A small stepper in a robot's forearm slides to tension its belt, then is clamped to a plastic wall by four screws. The screw heads must not sink into the plastic.

- Datum: the motor's axis and the wall's face.
- The wall is 2.5 mm PETG. It has four slots, 2.9 mm wide and 4.9 mm long, on a 23 mm square, and a central opening 22.3 mm wide and 24.3 mm long.
- The screws are M2.5 × 6 with 5 mm heads. They must enter the motor by about 2.5 mm, and each clamps with about 300 N.
- A pinion with a 16 mm flange turns on the axis, starting 0.1 mm above the wall.
- The belt runs 1.35 mm above the wall.
- The recess round it measures 28.6 mm across the slots and 31 mm along them; the motor moves 1 mm either way.
- 150 a year.

A 5 mm head over its slot touches only about 7 mm² of wall, and 300 N on that is some 40 MPa, close to where PETG yields. One plate under all four heads rests on about 300 mm², which brings the mean pressure down to 1,200/300 = 4 MPa. Near the heads it is higher: through 1 mm of steel, the load of a 5 mm head spreads to a circle about 7 mm across. Less the slot and what falls past the plate's edge, that leaves about 18.5 mm² of wall, and 300/18.5 = 16 MPa, still well under yield.

There is 1.35 mm under the belt and the screws have no length to spare, so the plate must be thin and stiff. I cut it by laser from 1 mm stainless sheet. The 6 mm screws then enter the motor by 6 − 1 − 2.5 = 2.5 mm.

It is 28 mm square with 2 mm corners, which fits the recess at both ends of the slide. Its holes are round, 2.9 mm, so it moves with the screws and keeps steel under every head. At either end of the slide two of the slots show about 1 mm past its edge, which does no harm. An 18 mm window leaves 1 mm round the pinion's flange. Tumbling takes off the burrs.

The part in CadQuery (millimetres):

```python
"""Clamp plate. Spreads the load of the pitch motor's four screws over the slotted wall, and slides with them."""

import cadquery as cq

CLEAR = {2: 2.4, 2.5: 2.9, 3: 3.4, 4: 4.5}
STEPPERS = {57: (56.4, 76, 47.14, 4, 38.1, 1.6, 8, 24), 42: (42, 40, 31, 3, 22, 2, 5, 24),
            28: (28, 30, 23, 2.5, 22, 2, 5, 20), 20: (20, 34, 16, 2, 15, 1.5, 4, 22)}
CLAMP_PLATE, CLAMP_WINDOW = 1, 18

frame, _, square, screw, *_ = STEPPERS[28]
plate = (
    cq.Workplane("XY")
    .box(frame, frame, CLAMP_PLATE, centered=(True, True, False))
    .edges("|Z").fillet(2)
    .faces(">Z").workplane(origin=(0, 0, CLAMP_PLATE))
    .hole(CLAMP_WINDOW)
    .rarray(square, square, 2, 2)
    .hole(CLEAR[screw])
)

result = plate
```
